At each end of a drone's two frame rails, three M4 bolts pass down through a 20 x 50 mm box section with 2 mm walls. Each bolt has a loose spacer tube round it, 8 mm outside and 45.6 mm long, and something must carry those tubes into the closed section and hold them upright 9, 56 and 79 mm in from the rail's end. The same part must shut the gap between the rail's open end and a clamp block whose flank slants at 22 degrees: 3.9 mm wide at the rail's inboard face, 11.9 mm at the outboard one, over the full 50 mm height. It bears no bolt load, but keeps hosed water out of an electronics bay. We need 400 a year, for left and right, front and rear.

The part is a cassette: load the three tubes outside, then slide everything in. Two tongues, 15.4 mm wide and 2.5 mm thick, run 87 mm into the rail along its top and bottom walls with 0.3 mm of play. Holes of 8.3 mm hold each tube at both ends. The bolts squeeze the rail on to the tubes, so the tongues stay thin. Their tips are bevelled to find the opening.

The head, 20 x 49.8 mm, stops on the rail's end, which sets the depth. Its outer face follows the 22 degree flank about 0.2 mm off, a gap that sealant fills. Because the plug is alike above and below, turning it over serves the other side, and one shape fits all four corners. Long thin tongues on a slanted head suit sintered PA12, and 400 a year would hardly repay a mould.

The model, in CadQuery:

```python
"""Rail plug. Carries three crush tubes into the rail; its head stops on the rail's end and shuts the gap to the saddle.

Drawn for the rear right corner, with the origin in the middle of the rail: the rail's end lies at y = 218, x points outboard and z up.
"""

import math
import cadquery as cq

SIDE_X, SIDE_Y = 860, 540  # rotor centre
SWEEP = 22  # of the side arms
SIDE_REACH = 718  # fold to rotor
SADDLE_Z = -47
SADDLE_L = 36
SADDLE_W = 58
BAY = 50  # between the decks
RAIL_X, RAIL_W, RAIL_WALL, RAIL_END, RAIL_BOLTS = 160, 20, 2, 218, (139, 162, 209)
CRUSH_TUBE = (5, 8, BAY - 2 * RAIL_WALL - 0.4)  # bore, outside, length


def sin(degrees):
    return math.sin(math.radians(degrees))


def cos(degrees):
    return math.cos(math.radians(degrees))


def saddle_flank(side, along):
    """A point just off the flank of an arm's saddles."""
    u = SADDLE_Z - SIDE_REACH + along
    v = side * (SADDLE_W / 2 + 0.2)
    return SIDE_X + u * cos(SWEEP) - v * sin(SWEEP), SIDE_Y + u * sin(SWEEP) + v * cos(SWEEP)


w, h, tip = RAIL_W / 2 - RAIL_WALL - 0.3, BAY / 2 - RAIL_WALL - 0.3, RAIL_BOLTS[0] - 8
flank = [(x - RAIL_X, y) for x, y in (saddle_flank(-1, s * SADDLE_L) for s in (-1, 1))]

plug = cq.Workplane("XY", origin=(0, RAIL_END, 0)).box(RAIL_W, 14, BAY - 0.2, centered=(True, False, True))
plug = plug.cut(cq.Workplane("XY").polyline([*flank, (0, 2 * RAIL_END)]).close().extrude(BAY, both=True))
for s in (-1, 1):
    plug = plug.union(
        cq.Workplane("YZ")
        .polyline([(RAIL_END, s * h), (tip + 3, s * h), (tip, s * (h - 1)), (tip, s * (h - 2.5)), (RAIL_END, s * (h - 2.5))])
        .close()
        .extrude(w, both=True)
    )
plug = plug.cut(
    cq.Workplane("XY")
    .pushPoints([(0, y) for y in RAIL_BOLTS])
    .circle((CRUSH_TUBE[1] + 0.3) / 2)
    .extrude(BAY, both=True)
)

result = plug
```
